Design the soft tube that drives a pool cleaner by clapping shut several times a second: it must close by itself well below the pump's 1.2 L/s, reopen when the suction reaches its outside, and pass 5 mm stones. Distances run up the tube from the foot's centre: the housing's mouth is 53 mm wide up to a shoulder at 20, then 46 mm narrowing to 43 mm, and ends in a plate from 157.5 to 160 with a 34.2 mm hole and ports that begin at 37.2 mm diameter and must stay open. A 29 mm outlet tube with a 0.35 mm barb at 145 plugs in from 140 upward, and a clamping ring of 33.8 mm bore sits at 147 to 152; shut, the tube sees 0.3 bar, or 66 N on the shoulder, for some 5.6 million beats in a season of chlorinated water, and we need 30,000 a year.

Closing depends on a narrow, flat passage and a yielding wall. The passage goes from 30 mm round to a waist of 13 × 34 mm at 90, and back to about 26.5 mm round. At 1.2 L/s the waist sees about 4.5 kPa less than the inlet: ½ × 1,000 × (3.46² − 1.70²).

The wall is 1.9 mm of silicone, 60 Shore A. I estimate that it shuts at 0.8 L/s; that and the fatigue life need testing.

The inlet rim is 8 mm thick so that 66 N can't drag it past the shoulder. A lip 0.7 mm larger in radius than the mouth seals it. Ribs above and below the outlet keep that end from folding in.

The neck has one groove for the clamping ring and one for the housing's plate, and its beads stay inside the ports.

Liquid silicone is moulded round a long core, with a slide over each fold, so no seam lies where the rubber bends.

CAD program (CadQuery, mm):

```python
"""Diaphragm."""

import cadquery as cq

PLAY = 0.3  # between mouldings that run or slide on each other
MOUTH_R = 26.5
SEAT_U = 20
CHAMBER_BORE = 23
CHAMBER_U = 160
COLLAR_R = 17.1
PLATE_T = 2.5
INNER_R = 14.5
INNER_FROM = 140
TUBE_BEAD_U = 143
TUBE_BEAD_H = 0.35
INLET_T, BELL_R, SEAL_LIP = 8, 18, 0.7  # the inlet's thick rim stays on its seat, and sealed, under a full vacuum
RUBBER = 1.9  # in silicone of 60 Shore A, the waist shuts at about 0.8 L/s; 0.1 thicker and at 65 Shore A, at 0.95 L/s
THROAT = [(28, 14.9, 15), (48, 12.6, 15.4), (70, 7.9, 16.6), (90, 6.5, 17), (107, 7.7, 16.4), (126, 11.9, 14.2), (139, 13.2, 13.3)]  # u, half height and half width of the passage
STIFFENERS, STIFFENER_U, STIFFENER_PITCH, STIFFENER_T = 5, 100, 4.4, 1.8
RETAINER_U = 147
RETAINER_L = 5
BEAD_R = 18.2
CATCH_BEAD_R = 17.5
PLATE_U = CHAMBER_U - PLATE_T


def along(line, u):
    """The values of a table of rows (u, ...) at u, on a fair curve through them."""
    def rate(k):
        if k in (0, len(line) - 1):
            a, b = line[max(k - 1, 0)], line[max(k, 1)]
            inner = rate(1 if k == 0 else k - 1)
            return [2 * (q - p) / (b[0] - a[0]) - m for p, q, m in zip(a, b, inner)]
        a, b, c = line[k - 1:k + 2]
        h, g = b[0] - a[0], c[0] - b[0]
        return [((q - p) / h * g + (r - q) / g * h) / (h + g) for p, q, r in zip(a, b, c)]

    k = min(max(sum(row[0] <= u for row in line) - 1, 0), len(line) - 2)
    h = line[k + 1][0] - line[k][0]
    t = (u - line[k][0]) / h
    return [(1 + 2 * t) * (1 - t) ** 2 * a + t * (1 - t) ** 2 * h * p + t * t * (3 - 2 * t) * b + t * t * (t - 1) * h * q for a, b, p, q in zip(line[k], line[k + 1], rate(k), rate(k + 1))][1:]


def steps(first, last, count):
    return [first + (last - first) * k / count for k in range(count + 1)]


def turned(profile):
    """A solid of revolution about z through the points (r, z)."""
    return cq.Workplane("XZ").polyline(profile).close().revolve(360, (0, 0, 0), (0, 1, 0))


def tube_barb():
    """(r, u) of the barb that the diaphragm's neck closes over."""
    return [(INNER_R, TUBE_BEAD_U - 2), (INNER_R + TUBE_BEAD_H, TUBE_BEAD_U + 2), (INNER_R + TUBE_BEAD_H, TUBE_BEAD_U + 3), (INNER_R, TUBE_BEAD_U + 3.4)]


def throat(wall, first, last):
    sections = []
    for u in steps(first, last, 12):
        high, half = along(THROAT, u)
        sections.append(cq.Wire.makeEllipse(half + wall, high + wall, cq.Vector(0, 0, u), cq.Vector(0, 0, 1), cq.Vector(0, 1, 0)))
    return cq.Workplane(obj=cq.Solid.makeLoft(sections))


def diaphragm_bodies():
    """Outside and passage of the diaphragm."""
    first, last, mouth, neck = THROAT[0][0], THROAT[-1][0], SEAT_U - INLET_T, COLLAR_R - 0.1
    # the inlet's rim has a lip a little larger than the mouth, and seals in it and on the seat
    inlet = turned([
        (0, mouth), (MOUTH_R - PLAY, mouth), (MOUTH_R - 0.1, SEAT_U - 5), (MOUTH_R + SEAL_LIP, SEAT_U - 3),
        (MOUTH_R - PLAY, SEAT_U - 1), (MOUTH_R - PLAY, SEAT_U), (CHAMBER_BORE - PLAY, SEAT_U),
        (CHAMBER_BORE - 1, SEAT_U + 2), (BEAD_R, first), (BEAD_R - 0.6, first + 2), (0, first + 2),
    ])
    # the neck: a groove for the retaining ring, and one for the chamber's collar
    outlet = turned([
        (0, last - 2), (neck - 0.6, last - 2), (neck, TUBE_BEAD_U), (BEAD_R, RETAINER_U - 2), (BEAD_R, RETAINER_U),
        (neck, RETAINER_U), (neck, RETAINER_U + RETAINER_L), (CATCH_BEAD_R, RETAINER_U + RETAINER_L), (BEAD_R + 0.2, PLATE_U),
        (neck, PLATE_U), (neck, CHAMBER_U), (CATCH_BEAD_R, CHAMBER_U), (CATCH_BEAD_R, CHAMBER_U + 1),
        (neck - 1, CHAMBER_U + 5), (0, CHAMBER_U + 5),
    ])
    cone = turned([(0, STIFFENER_U), (8, STIFFENER_U), (neck - 2.5, STIFFENER_U + 16), (neck - 1, last - 1), (0, last - 1)])
    # ribs keep the outlet from folding in
    plates = (
        cq.Workplane("XY")
        .rarray(1, STIFFENER_PITCH, 1, STIFFENERS)
        .box(2 * BEAD_R, STIFFENER_T, 2 * CHAMBER_U)
    )
    outside = throat(RUBBER, first, last).union(inlet).union(outlet).union(plates.intersect(cone))

    bell = turned([(0, mouth), (BELL_R, mouth), (THROAT[0][2] + 1, SEAT_U - 2), (THROAT[0][2] + 0.4, first), (0, first)])
    bore = turned([(0, INNER_FROM), (INNER_R, INNER_FROM), *tube_barb(), (INNER_R, CHAMBER_U + 5), (0, CHAMBER_U + 5)])
    passage = throat(0, first - 1, last + 1.5).union(bell).union(bore)
    return outside, passage


outside, passage = diaphragm_bodies()
result = outside.cut(passage)
```
